This is the upper of two long members that form the bed of a hand sheet folder. Heights are from its top face, lengths from its middle.

- A side plate stands at each end; their inner faces are 2,880 mm apart.
- A table strip 98 mm wide lies on top. The lower bed member, 80 mm wide and 80 mm high, starts 80 mm down.
- The clamp presses the strip down with up to 12.5 kN over 2,500 mm, while the side plates are pulled up.
- Inside each end sits an M20 nut, 30 mm across flats, 3 to 13 mm from the side plate. Its axis is 43.5 mm down and 30 mm behind the front face. The threaded pin through it ends 24 mm from the side plate. A spanner must reach it from the front.
- Three sheet supports bolt to the rear at 0 and 885 mm either way, each with two M8 bolts 52 mm apart, 19.5 mm down. Nobody can reach inside there.
- 300 a year; damp rooms.

The bed needs stiffness over its length and access at its ends. An 80 × 80 × 5 mm square tube in S235 matches the lower member's width. Alone it has about 1.3 million mm⁴. Welded to a lower tube of the same section, the pair has about 7.3 million, so the seam is worth more than a thicker wall.

The tube is sawn square to 2,880 mm. Each end of the front wall gets a window, 62 mm high at the mouth and 50 mm at its inner end, 45 mm along the tube. The mouth stays within the 64 mm flat between the tube's 8 mm corner radii. The window reaches well past the nut, and its inner corners are rounded by 4 mm so that no crack starts there. The nut is tightened with a ring spanner, since a common 30 mm open-ended head is about 63 mm across, and beside the nut the window is 61 to 59 mm high. The ring, about 45 mm across and 16 mm thick, has to pass beyond the pin's end, up to 40 mm in, where the window is still 51 mm high. A window that shrank to 38 mm there would be 7 mm too low for it.

The supports need threads in a wall that is closed behind. Six 11 mm holes in the rear wall take M8 blind rivet nuts, for which 5 mm is enough grip. Windows and holes are milled on the long mill, since the tube is too long for a small one.

CAD program (build123d, mm):

```python
"""Upper bed tube. A window at each end admits a ring spanner to the M20 nut there.
The origin is the centre of the tube's left end: x runs along the tube, y to the rear and z up.
Names in _H are heights from the folder's bend line, which lies 11.5 above the tube's top face."""

from math import radians, tan
from build123d import *

HALF_SPAN = 1440
TABLE_H = -1.5  # top of the table strip
SIDES = (-1, 1)
BED_TUBE = (80, 80, 5, 8)
STRIP_T = 10
BED_TOP_H = TABLE_H - STRIP_T
UPPER_TUBE_H = BED_TOP_H - BED_TUBE[1] / 2
WINDOW_LENGTH, WINDOW_MOUTH, WINDOW_END = 45, 62, 50  # a ring 45 across and 16 thick passes beyond the pin's end, 24 in
WINDOW_R = 4  # round corners
REAR_ARM_XS = (-885, 0, 885)
REAR_ARM_H = -31
FLANGE_PITCH = 52
FLANGE_BOLT_XS = [x + k * FLANGE_PITCH / 2 for x in REAR_ARM_XS for k in SIDES]
RIVET_NUT_D = 11


def box_section(width, height, wall, radius):
    with BuildSketch() as section:
        RectangleRounded(width, height, radius)
        RectangleRounded(width - 2 * wall, height - 2 * wall, radius - wall, mode=Mode.SUBTRACT)
    return section.sketch


def sawn(section, length, start=(0, 0), end=(0, 0)):
    """Stock along x from 0 to length; start and end are the mitre and bevel of the saw cuts."""
    spare = 100
    with BuildPart() as stock:
        extrude(Plane.YZ.offset(-spare) * section, amount=length + 2 * spare)
        for x, (mitre, bevel), keep in ((0, start, Keep.TOP), (length, end, Keep.BOTTOM)):
            split(bisect_by=Plane((x, 0, 0), z_dir=(1, -tan(radians(mitre)), -tan(radians(bevel)))), keep=keep)
    return stock.part


with BuildPart() as tube:
    add(sawn(box_section(*BED_TUBE), 2 * HALF_SPAN))
    with BuildSketch(Plane.XZ):
        with Locations(Location((0, 0), -90), Location((2 * HALF_SPAN, 0), 90)):
            Polygon((-WINDOW_MOUTH / 2, 0), (WINDOW_MOUTH / 2, 0), (WINDOW_END / 2, WINDOW_LENGTH), (-WINDOW_END / 2, WINDOW_LENGTH), align=None)
        fillet(vertices().filter_by_position(Axis.X, 1, 2 * HALF_SPAN - 1), WINDOW_R)
    extrude(amount=BED_TUBE[0], mode=Mode.SUBTRACT)
    with BuildSketch(Plane.XZ):
        with Locations([(HALF_SPAN + x, REAR_ARM_H - UPPER_TUBE_H) for x in FLANGE_BOLT_XS]):
            Circle(RIVET_NUT_D / 2)  # for the rivet nuts of the sheet supports
    extrude(amount=-BED_TUBE[0], mode=Mode.SUBTRACT)

result = tube.part
```
